- Keeps a motor's leads off the metal edges where they pass from the housing into the terminal box.
- Datum: the joint between box and housing, upward positive.
- Box floor: 4.5 thick. Its opening is 25.9 x 33.9 at 0 and narrows evenly to 25.1 x 33.1 at the top, corners about 6.
- Housing below: a straight opening, 26 x 34, cut through to a round bore. Its lower edge lies at -10 at the middle of the long sides and at -11.7 along the short ones. The stator's steel lies at -9.9 under part of it.
- Leads: three of 5.4 mm, two of 1.7 and two of 1, at up to 600 V, warm from the winding.
- Fitted by hand from above before the box is mounted; must not drop out or need glue.
- Annual quantity: 3,000.

The leads come straight off a hot winding, so I choose silicone, which also stretches enough to go in by hand and to strip from a simple mould.

The floor's opening is narrowest at the top, and the bush uses that. Its waist is widest at the joint, about 0.4 mm a side more than at the top of the floor, and catches there once it is pushed through. A lip, 1.5 mm wide and 1.2 thick, rests on the floor and stops it from falling further.

The walls are between 1.1 and 1.5 mm, which leaves a passage of about 23 x 31 mm for all seven leads.

The skirt hangs 9.6 mm into the housing, 0.3 mm short of the stator. It narrows below the waist, so it enters the housing's opening freely.

The skirt does not reach the lower edge of the housing's opening: it ends 0.4 mm above it at the middle of the long sides and 2.1 mm above it along the short ones, and the stator bars a deeper skirt. The bush alone therefore leaves that edge bare where leads turn up into the opening. So I ask the leads' designer to put each lead in a sleeve of silicone-coated glass fibre, 0.5 mm thick, before the motor is built. It runs from the lead's start to 10 mm above the lip, as a short one could slip away from the edge when the lead is drawn in. Sleeved, all seven leads would take about 29 mm side by side, and the passage is about 31 mm long, so the bush has room for them.

The part in build123d (millimetres):

```python
"""Lead bush. Keeps the leads off the window's edges. Its lip lies on the box's floor, and its waist catches under it.

The skirt can't reach the housing's lower edge, so the leads need sleeves of their own against it.
"""

import math
from build123d import *

STOCK = 0.5
WINDOW_L = 26
WINDOW_W = 34
WINDOW_R = 6.5
BOX_FLOOR = 4.5
WINDOW_DRAFT, BUSH_WALL, BUSH_LIP, BUSH_DEPTH = 5, 1.2, 1.5, 9.6  # lines the window for the leads


def tan(degrees):
    return math.tan(math.radians(degrees))


def square_of(pitch):
    return [(u * pitch / 2, v * pitch / 2) for u, v in ((1, 1), (-1, 1), (-1, -1), (1, -1))]


def outline(corners, plane=Plane.XZ):
    """A closed sketch through corners (a, b), or (a, b, radius) where the corner is rounded."""
    with BuildSketch() as sketch:
        with BuildLine():
            Polyline(*[c[:2] for c in corners], close=True)
        make_face()
        for radius in sorted({c[2] for c in corners if len(c) > 2}):
            spots = [Vector(c[:2]) for c in corners if c[2:] == (radius,)]
            fillet([v for v in sketch.vertices() if any((Vector(v) - s).length < 1e-5 for s in spots)], radius)
    face = sketch.face()
    return plane * (face if face.normal_at().Z > 0 else -face)


def rounded_rectangle(length, width, radius, x=0):
    return outline([(x + u * length / 2, v * width / 2, radius) for u, v in square_of(2)], Plane.XY)


def window_section(inset, z):
    return Pos(0, 0, z) * rounded_rectangle(WINDOW_L - 2 * inset, WINDOW_W - 2 * inset, WINDOW_R - inset)


def bush_bore():
    with BuildPart() as bore:
        loft([window_section(BUSH_WALL + 0.5, -BUSH_DEPTH), window_section(BUSH_WALL + 0.3, BOX_FLOOR + BUSH_WALL)], ruled=True)
    return bore.part


waist, neck = (height * tan(WINDOW_DRAFT) for height in (STOCK, STOCK + BOX_FLOOR))
with BuildPart() as bush:
    loft([window_section(neck, -BUSH_DEPTH), window_section(waist, 0), window_section(neck, BOX_FLOOR)], ruled=True)
    extrude(window_section(neck - BUSH_LIP, BOX_FLOOR), amount=BUSH_WALL)
    add(bush_bore(), mode=Mode.SUBTRACT)

result = bush.part
```
